The rear bracket of a servo motor has a 112 mm opening through which the rotor goes in; this part spans it and carries the rear bearing. Take the bracket's seat round the opening as zero, with minus toward the rotor. The seat lies in a 141 mm dish, and four M5 threads on a 123 mm circle surround the opening. The bearing, 62 mm outside and 16 mm wide, lies from −19 to −3 mm and must slide as the shaft warms, pushed by a wave washer in the 3 mm behind it. A nut on the shaft ends at −25 mm, and sensor leads pass at 68 mm radius. The rear cover centres itself here by a 35.97 mm spigot, and a position sensor follows that cover. The bearing load is 980 N at up to about 100 °C; 30,000 motors are built a year.

The bearing must stay true to the bracket and loose enough to slide, cold or hot. Steel grows like the bearing's ring, so C45 keeps the 62.02 mm seat's clearance; aluminium would open it by some 0.05 mm. The part is forged near its shape, then turned all over.

A spigot of 111.93 mm and 3 mm length centres it in the opening. The flange is 3.5 mm thick and 134 mm across, which leaves the leads free. The hub, 71 mm outside, reaches to −20 mm. That covers the whole bearing and stays 5 mm off the nut. Its wall is 4.5 mm.

The seat's floor at zero backs the wave washer. A 36 mm bore through that floor takes the cover's spigot. Spigot, seat and bore are cut in one chucking, so the sensor lines up with the shaft.

Eight 14 mm holes take about 60 g out of the disc.

CAD program (build123d, mm):

```python
"""Bearing holder."""

from math import cos, radians, sin
from build123d import *

FRONT_L = 42
STACK_L = 75
EDGE = 0.5  # lead-in chamfers
CORNER = 22.5  # degrees; sets the screws midway between the eight holes
ROTOR_GATE = 112
DISH_FLOOR = 38
HOLDER_PCD = 123
REAR_BEARING = (30, 62, 16)  # 6206
REAR_BEARING_Z = 136
HOLDER_D, HOLDER_T, HOLDER_SPIGOT, HOLDER_HUB, HOLDER_HUB_L, HOLDER_LIP = 134, 3.5, 3, 71, 20, 36
HOLDER_WINDOW = 14
HOLDER_WINDOW_R = 45.5
HOLDER_WINDOWS = 8
WAVE_FITTED = 3
FLOAT_PLAY = 0.02
HOLDER_PLAY = 0.07
CLEARANCE = {2: 2.4, 2.5: 2.9, 3: 3.4, 4: 4.5, 5: 5.5}  # ISO 273, medium
Z_REAR = FRONT_L + STACK_L
Z_HOLDER = Z_REAR + DISH_FLOOR


def turned(point, angle):
    """A point (x, y, ...) turned about the axis."""
    x, y, *rest = point
    c, s = cos(radians(angle)), sin(radians(angle))
    return (x * c - y * s, x * s + y * c, *rest)


def ring(point, count, start=0):
    """A point repeated evenly round the axis."""
    return [turned(point, start + 360 * k / count) for k in range(count)]


HOLDER_SCREWS = ring((HOLDER_PCD / 2, 0), 4, 90 - CORNER)


def outline(corners):
    """A face through corners (x, y) or (x, y, radius)."""
    with BuildSketch() as sketch:
        Polygon(*[corner[:2] for corner in corners])
        for x, y, *radius in corners:
            if radius:
                fillet(sketch.vertices().sort_by_distance((x, y, 0))[0], radius[0])
    face = sketch.face()
    return face if face.normal_at().Z > 0 else -face


def revolved(profile):
    """A solid of revolution through corners (r, z) or (r, z, radius)."""
    with BuildPart() as solid:
        with BuildSketch(Plane.XZ):
            add(outline(profile))
        revolve(axis=Axis.Z)
    return solid.part


def hole(d, z0, z1, mouth=0.0):
    """A hole from its mouth at z0 to z1, with a chamfer."""
    way = 1 if z1 > z0 else -1
    lip = [(d / 2 + mouth, z0), (d / 2, z0 + way * mouth)] if mouth else [(d / 2, z0)]
    return revolved([(0, z0 - way), (d / 2 + mouth, z0 - way), *lip, (d / 2, z1), (0, z1)])


HOLDER_FLOOR = REAR_BEARING_Z + REAR_BEARING[2] + WAVE_FITTED - Z_HOLDER
HOLDER_OUTSIDE = [  # from the hub's end to the flange
    (HOLDER_HUB / 2 - EDGE, -HOLDER_HUB_L), (HOLDER_HUB / 2, EDGE - HOLDER_HUB_L), (HOLDER_HUB / 2, -HOLDER_SPIGOT, 2),
    ((ROTOR_GATE - HOLDER_PLAY) / 2 - EDGE, -HOLDER_SPIGOT), ((ROTOR_GATE - HOLDER_PLAY) / 2, EDGE - HOLDER_SPIGOT), ((ROTOR_GATE - HOLDER_PLAY) / 2, 0), (HOLDER_D / 2, 0)]
HOLDER_RIM = [(HOLDER_D / 2 - EDGE, HOLDER_T), (HOLDER_D / 2, HOLDER_T - EDGE), (HOLDER_D / 2, 0)]
HOLDER_SEAT = REAR_BEARING[1] + FLOAT_PLAY  # 62 G6: the outer ring slides as the shaft warms
HOLDER_BORE = [(HOLDER_SEAT / 2 + EDGE, -HOLDER_HUB_L), (HOLDER_SEAT / 2, 2 * EDGE - HOLDER_HUB_L), (HOLDER_SEAT / 2, HOLDER_FLOOR),
               (HOLDER_LIP / 2, HOLDER_FLOOR), (HOLDER_LIP / 2, HOLDER_T - EDGE), (HOLDER_LIP / 2 + EDGE, HOLDER_T)]
HOLDER_HOLES = ring((HOLDER_WINDOW_R, 0), HOLDER_WINDOWS)

with BuildPart() as holder:
    add(revolved([*HOLDER_OUTSIDE, *HOLDER_RIM[-2::-1], *HOLDER_BORE[::-1]]))
    with Locations(*HOLDER_SCREWS):
        add(hole(CLEARANCE[5], HOLDER_T, -1), mode=Mode.SUBTRACT)
    with Locations(*HOLDER_HOLES):
        add(hole(HOLDER_WINDOW, HOLDER_T, -HOLDER_SPIGOT - 1, EDGE), mode=Mode.SUBTRACT)

result = holder.part
```
